Cover the electronics in the middle of a quadcopter. Datum: craft centre, -y forward, z from the floor.

- It stands on a plate at z = 58. A deck closes it at z = 98.
- Four 5 mm posts at (±31.5, ±12) join plate and deck.
- Inside: boards up to 44 mm square; a capacitor reaching y = 30.
- On each diagonal a plate 16 mm wide passes out, up to z = 65, with motor leads above it.
- Screw heads 5.7 mm across at radius 38 on the diagonals are turned from above. Propeller tips pass at radius 46.5.
- Front: display, M2 holes at 21.5 x 23 mm centred at z = 81.5, glass 1.4 mm proud, picture 24 x 13 mm at z = 83.
- Right (-x): USB plug, 10.6 x 8.5 mm, at z = 82.
- Rear: two 4.2 mm supply leads, 15 mm apart, and a radio receiver 11 mm wide that lies on the plate's tail, which is 14 mm wide and passes out here.

No flight loads. 300 a year; tooling for the whole craft is limited to 3,000 euros.

Openings are needed on the front, right, rear and all four diagonals. A mould with slides for them would exceed the tooling limit, so the housing is printed from PA12 nylon powder, with 1.2 mm walls.

In plan it is an octagon. The corner faces lie at radius 34.3, which leaves the screw heads 0.9 mm outside the wall and the propeller tips 12 mm away. The rear wall's inner face, at y = 31.3, clears the capacitor.

Sleeves of 5.5 mm bore slide over the posts, and the deck shuts the housing in, so it needs no screws. Only a 5 mm collar at each end closes round the post; between them the sleeve is open inward. The lower bores are chamfered to find the posts.

The diagonal openings are 16.6 mm wide for the plate, then 12 mm wide up to z = 77 for the leads. Bosses 1.7 mm high keep the wall off the display's glass. The USB opening is 13 x 10 mm. The rear opening is 24 mm wide.

CAD program (build123d, mm):

```python
"""Housing."""

import math
from build123d import *

SHEET = 2  # the plate on top of the arms
HOLE_M2 = 2.2
ROTORS = [(225, 1, 60), (135, -1, 38), (45, 1, 8), (315, -1, 16)]
ARM_Z = 58
ARM_T = 5
EAR_W = 16
ARM_TOP = ARM_Z + ARM_T
TOP_Z = ARM_TOP + SHEET
POST_H = 40
POST_D = 5
DECK_POST = (31.5, 12)
DECK_Z = ARM_Z + POST_H
HOUSE_X, HOUSE_Y, FACE_W, WALL, APRON = 33.5, 32.5, 32, 1.2, 1
HOUSE_R = (HOUSE_Y + FACE_W / 2) / math.sqrt(2)
SLEEVE_D, SLEEVE_BORE, COLLAR_H = 9, POST_D + 0.5, 5
NOTCH_W, NOTCH_Z = 12, 77
USB_OPENING = (13, 10)  # passes the largest Micro-B plug, 10.6 x 8.5
WINDOW_W, WINDOW_H, WINDOW_Z = 24, 13, 83
DISPLAY_Z = 81.5
DISPLAY_PITCH = (21.5, 23)
GLASS_T = 1.4
BOSS_H = GLASS_T + 0.3  # keeps the wall off the glass
PCB = 1.6
GROMMET_LIP = 1.7
GROMMET_H = PCB + 2 * GROMMET_LIP
NUT_M3_H, STACK_SPACER_H = 2.4, 5
ESC_Z = TOP_Z + NUT_M3_H + GROMMET_LIP
FC_Z = ESC_Z + GROMMET_H + STACK_SPACER_H
UP = (Align.CENTER, Align.CENTER, Align.MIN)
DIAGONALS = [rotor[0] for rotor in ROTORS]


def four(x, y, centre_y=0):
    return [(i * x, centre_y + j * y) for j in (-1, 1) for i in (-1, 1)]


def rounded(corners):
    """An outline through corners (x, y, radius)."""
    with BuildSketch() as outline:
        Polygon(*[corner[:2] for corner in corners], align=None)
        for x, y, radius in corners:
            if radius:
                fillet(outline.vertices().sort_by_distance((x, y, 0))[0], radius)
    return outline.sketch


def about_y(half):
    return half + [(-x, y, r) for x, y, r in reversed(half) if x]


DISPLAY_HOLES = four(DISPLAY_PITCH[0] / 2, DISPLAY_PITCH[1] / 2, DISPLAY_Z)


def octagon(inset):
    cut = 2 * HOUSE_R / math.sqrt(2) - inset * math.sqrt(2)
    x, y = HOUSE_X - inset, HOUSE_Y - inset
    return rounded(about_y([(cut - y, -y, 3 - inset), (x, x - cut, 0), (x, cut - x, 0), (cut - y, y, 3 - inset)]))


foot = ARM_Z - APRON
inner_face = Plane.XZ.offset(HOUSE_Y - WALL)
with BuildPart() as housing:
    with BuildSketch(Plane.XY.offset(foot)) as plan:
        add(octagon(0))
        with Locations(*four(*DECK_POST)):
            Circle(SLEEVE_D / 2)
        fillet([corner for corner in plan.vertices() if abs(math.dist((abs(corner.X), abs(corner.Y)), DECK_POST) - SLEEVE_D / 2) < 0.01 and abs(corner.X) < HOUSE_X + 0.01], 2.5)
        add(octagon(WALL), mode=Mode.SUBTRACT)
        with Locations(*four(*DECK_POST)):
            Circle(SLEEVE_D / 2)
            Circle(SLEEVE_BORE / 2, mode=Mode.SUBTRACT)
    extrude(amount=DECK_Z - foot)
    with Locations((0, 0, foot)):  # the sides stand on the bottom plate, the aprons reach past its edge
        Box(3 * HOUSE_X, 50, APRON, align=UP, mode=Mode.SUBTRACT)
    chamfer([edge for edge in housing.edges().filter_by(GeomType.CIRCLE).filter_by_position(Axis.Z, ARM_Z, ARM_Z) if abs(edge.radius - SLEEVE_BORE / 2) < 0.01], 0.5)  # lead-in for the posts
    with BuildSketch(Plane.XY.offset(ARM_Z + COLLAR_H)):  # between two collars the sleeves are open inward
        add(octagon(WALL))
        with Locations(*four(*DECK_POST)):
            Circle(SLEEVE_D / 2 - WALL)
    extrude(amount=POST_H - 2 * COLLAR_H, mode=Mode.SUBTRACT)
    for angle in DIAGONALS:  # ways for the arms and the motor leads
        with BuildSketch(Plane.YZ.rotated((0, 0, angle)).offset(HOUSE_R - 4)):
            with Locations((0, foot)):
                Rectangle(EAR_W + 0.6, 2 * (TOP_Z + 0.5 - foot))
                RectangleRounded(NOTCH_W, 2 * (NOTCH_Z - foot), 3)
        extrude(amount=8, mode=Mode.SUBTRACT)
    with BuildSketch(inner_face):  # the display's bosses
        with Locations(*DISPLAY_HOLES):
            Circle(2.2)
    extrude(amount=-BOSS_H)
    with BuildSketch(inner_face):
        with Locations((0, WINDOW_Z)):
            Rectangle(WINDOW_W, WINDOW_H)
        with Locations(*DISPLAY_HOLES):
            Circle(HOLE_M2 / 2 + 0.1)
    extrude(amount=3, both=True, mode=Mode.SUBTRACT)
    with BuildSketch(Plane.YZ.rotated((0, 0, DIAGONALS[0])).offset(HOUSE_R)):  # pair of slots in a corner face
        with Locations((0.5, 88.5), (8.5, 88.5)):
            SlotOverall(3.5, 2, rotation=90)
    extrude(amount=2, both=True, mode=Mode.SUBTRACT)
    with BuildSketch(Plane.YZ.offset(HOUSE_X)):  # small hole in the side
        with Locations((-5, 86)):
            Circle(1)
    extrude(amount=2, both=True, mode=Mode.SUBTRACT)
    with BuildSketch(Plane.YZ.offset(-HOUSE_X)):  # opening for a USB plug
        with Locations((0, FC_Z + PCB + 1.3)):
            RectangleRounded(*USB_OPENING, 2)
    extrude(amount=2, both=True, mode=Mode.SUBTRACT)
    with BuildSketch(Plane.XZ.offset(-HOUSE_Y)):  # way for the main leads and the tail
        with Locations((0, foot)):
            RectangleRounded(24, 2 * (NOTCH_Z + 2 - foot), 3)
    extrude(amount=2, both=True, mode=Mode.SUBTRACT)

result = housing.part
```
